- Lines the grip of a rigid C-shaped robot hand, so that bars and handles rub on this part and not on the hand.
- Datum: the middle of the grip's floor. The hand's inner face is 90 mm wide and runs through these points, given as distance to each side and distance out from the floor: 13 and 0; 39 and 27; 64 and 67; 59 and 140 mm, at the tips.
- A bar 100 mm across must still pass between the tips.
- Load: 11.5 kg on a bar, resting anywhere on the lining.
- 100 a year. Indoors, dry.

The hand's tips stand 118 mm apart, so a lining for a 100 mm bar can afford a few millimetres. I make it about 2 mm thick all round, which leaves a 114 mm mouth. That is enough to rub on, and the hand behind it carries the load.

It is one strip from tip to tip, over the full 90 mm, so there is no joint for a bar's edge to catch. The section is the same across the width, with seven flats that follow the hand's face.

Sintered PA12 comes out in this shape directly. Bent sheet would need six bends that all match the hand, and an extrusion die wouldn't pay at 100 a year. The part is glued in over its whole back, so no screw heads stand in the grip.

The model, in FreeCAD:

```python
"""Jaw liner. The middle of the grip's floor, on the hand's face, is at (0, 0, -202); the grip opens toward -z."""

import FreeCAD as App
import Part
from FreeCAD import Vector

HAND_HALF = 45
PAD = 2
JAW_IN = [(59, -342), (64, -269), (39, -229), (13, -202)]

face = [(x - PAD * 0.95, z - PAD * k) for (x, z), k in zip(JAW_IN[:3], (0, 0.3, 0.7))] + [(JAW_IN[3][0] - 0.8, JAW_IN[3][1] - PAD)]
outline = JAW_IN + [(-x, z) for x, z in JAW_IN[::-1]] + [(-x, z) for x, z in face] + face[::-1]
points = [Vector(x, -HAND_HALF, z) for x, z in outline]
liner = Part.Face(Part.makePolygon(points + points[:1])).extrude(Vector(0, 2 * HAND_HALF, 0))

result = liner
Part.show(result)
```
